Dirt that a pool robot has sucked up must not fall back out when its pump stops. Water enters the debris basket upward through a 160 × 32 mm opening in a flat roof, 176 × 60 mm and 2 mm thick, at about 20 m³/h; this part must let it through and close by itself. With the opening's centre on top of the roof as datum, four 4 mm holes lie at x ±20 and ±60, y −23. Leaves, sand and pool chemicals pass it on every run, and the basket is rinsed with a hose. The basket may be lifted out still full of water, about 160 mm deep over the roof, and must keep its dirt then too. Plan for 20,000 a year.

A sheet of rubber lying on the roof is hinge, spring and seal at once, and has no joint for sand to jam. EPDM suits the chemicals and is heavier than water once compounded, so the flap sinks shut.

It measures 170 × 51 mm. From y −18 to the free edge it is 3 mm thick, and along the plugs 1.5 mm. It covers the opening with 5 mm to spare at the ends and 6 mm at the free edge, and stays within the roof.

The flow passes the opening at about 1.1 m/s. Its pressure of 0.6 kPa on 5,120 mm² gives 3 N, or 60 N mm about the hinge. That is twice the 30 N mm or so that folds the thin strip to 45°, where the free edge stands 30 mm above the roof.

The thick part holds the dirt when the basket is lifted out full: 160 mm of water presses on the opening with 1.6 kPa, or 8 N. A sheet of 1.5 mm all over, in rubber of about 4 MPa, would sag some 8 mm over the 32 mm span, so steeply that the 6 mm at the free edge slips through. At 3 mm the sag is about 2.4 mm, even with the hinged side free to turn, and draws the free edge in by only 0.5 mm. The extra thickness is on top, so that the underside lies flat on the roof; the strip along the plugs is 1.5 mm thick as the hinge.

Four barbed plugs, moulded on along one long edge, pull down through the holes. They leave the other edge free, and a worn flap can be pulled off and replaced without tools.

The model, in CadQuery:

```python
"""Inlet flap. The flow lifts it; it falls shut and keeps the dirt in when the pump stops."""

import cadquery as cq

TUB_WALL = 3
PLUG_D = 4
BASKET_WALL = 2
FLAP = (170, 51, 4)
FLAP_Y = -3.5
FLAP_T = 1.5  # the hinge strip along the plugs
FLAP_THICK = 3  # over the opening, so that a full basket's water can't push the flap through
FLAP_STEP = -18  # the y at which the thick part begins, 2 behind the opening
FLAP_PLUGS = [(x, -23) for x in (-60, -20, 20, 60)]


def plug(wall=TUB_WALL, up=1):
    """A rubber plug that is pulled through a wall."""
    r = PLUG_D / 2
    points = [(0, 0), (r, 0), (r, wall), (r + 0.6, wall), (r + 0.6, wall + 0.5), (r - 0.8, wall + 3), (0, wall + 3)]
    return (
        cq.Workplane("XZ")
        .polyline([(x, up * z) for x, z in points])
        .close()
        .revolve(360, (0, 0, 0), (0, 1, 0))
    )


length, width, radius = FLAP
flap = (
    cq.Workplane("XY", origin=(0, FLAP_Y, 0))
    .box(length, width, FLAP_THICK, centered=(True, True, False))
    .edges("|Z")
    .fillet(radius)
)

# thins the hinge strip from above
flap = flap.cut(
    cq.Workplane("XY", origin=(0, FLAP_STEP - width / 2, FLAP_T))
    .box(2 * length, width, FLAP_THICK, centered=(True, True, False))
)

for x, y in FLAP_PLUGS:
    flap = flap.union(plug(BASKET_WALL, -1).translate((x, y, 0)))

result = flap
```
